Each end of a wall light's turning shade needs a closure that also carries it on its pivot and gives the user something to turn, with up to 0.4 N m. The shade is an open steel section, 0.6 mm thick and 52.4 mm in outside diameter, whose end stops 3 mm inward from this part's outer face; on the same axis, a bearing with a 17.2 mm sleeve passes through from outside, its 24 mm flange lying on the outer face and its sleeve ending 2.6 mm inward from that face. A 2 mm washer, 24 mm across, lies on the inside and must stand proud of the sleeve's end, pressed at one end of the light by a 35 N spring; the light is used indoors, and 40,000 of these are needed a year.

A shallow cup does all three jobs in one piece. It is 0.8 mm DC01 drawing steel: with the 2 mm washer that makes 2.8 mm, so the washer stands 0.2 mm beyond the sleeve and takes the spring.

The cup is 54 mm across and 13.5 mm deep. Its blank is about 75 mm, a draw ratio of 1.4, so one draw is enough. The outside corner has a 3 mm radius, and the straight skirt begins where the shade's end stops. That leaves a straight lap of 8.8 mm, enough for spot welds.

Trimming leaves a small flared lip, 54.7 mm across outside. It opens the mouth to 53 mm and leads the 52.4 mm shade in.

The centre hole is pierced after the draw, at 17.4 mm. With 70 µm of powder on its wall it still passes the 17.2 mm sleeve, so nobody has to mask it.

CAD program (FreeCAD, mm):

```python
"""End cap."""

import math

import FreeCAD as App
import Part
from FreeCAD import Vector

CAP_D = 54
CAP_H = 13.5
CAP_T = 0.8
CAP_R = 3  # outside corner
LIP_R, LIP_ANGLE = 4, 25  # the rim flares a little, and leads the shade in
CAP_HOLE = 17.4  # takes the bearing, with room for the coat

r, lip = CAP_D / 2, LIP_R * math.sin(math.radians(LIP_ANGLE))

# both flares turn about the same centre, and end level at the rim
flare_x, flare_z = r + LIP_R, CAP_H - lip
inside_r = LIP_R + CAP_T
inside_angle = math.asin(lip / inside_r)


def flare_point(radius, angle):
    return Vector(flare_x - radius * math.cos(angle), 0, flare_z + radius * math.sin(angle))


def corner_point(radius):
    """The middle of the corner's arc."""
    d = radius * math.sqrt(0.5)
    return Vector(r - CAP_R + d, 0, CAP_R - d)


lip_angle = math.radians(LIP_ANGLE)

p1 = Vector(CAP_HOLE / 2, 0, 0)
p2 = Vector(r - CAP_R, 0, 0)
p3 = Vector(r, 0, CAP_R)
p4 = Vector(r, 0, flare_z)
p5 = flare_point(LIP_R, lip_angle)
p6 = flare_point(inside_r, inside_angle)
p7 = Vector(r - CAP_T, 0, flare_z)
p8 = Vector(r - CAP_T, 0, CAP_R)
p9 = Vector(r - CAP_R, 0, CAP_T)
p10 = Vector(CAP_HOLE / 2, 0, CAP_T)

profile = [
    Part.LineSegment(p1, p2),
    Part.Arc(p2, corner_point(CAP_R), p3),
    Part.LineSegment(p3, p4),
    Part.Arc(p4, flare_point(LIP_R, lip_angle / 2), p5),
    Part.LineSegment(p5, p6),
    Part.Arc(p6, flare_point(inside_r, inside_angle / 2), p7),
    Part.LineSegment(p7, p8),
    Part.Arc(p8, corner_point(CAP_R - CAP_T), p9),
    Part.LineSegment(p9, p10),
    Part.LineSegment(p10, p1),
]
face = Part.Face(Part.Wire([curve.toShape() for curve in profile]))
cap = face.revolve(Vector(0, 0, 0), Vector(0, 0, 1), 360)

result = cap
Part.show(result)
```
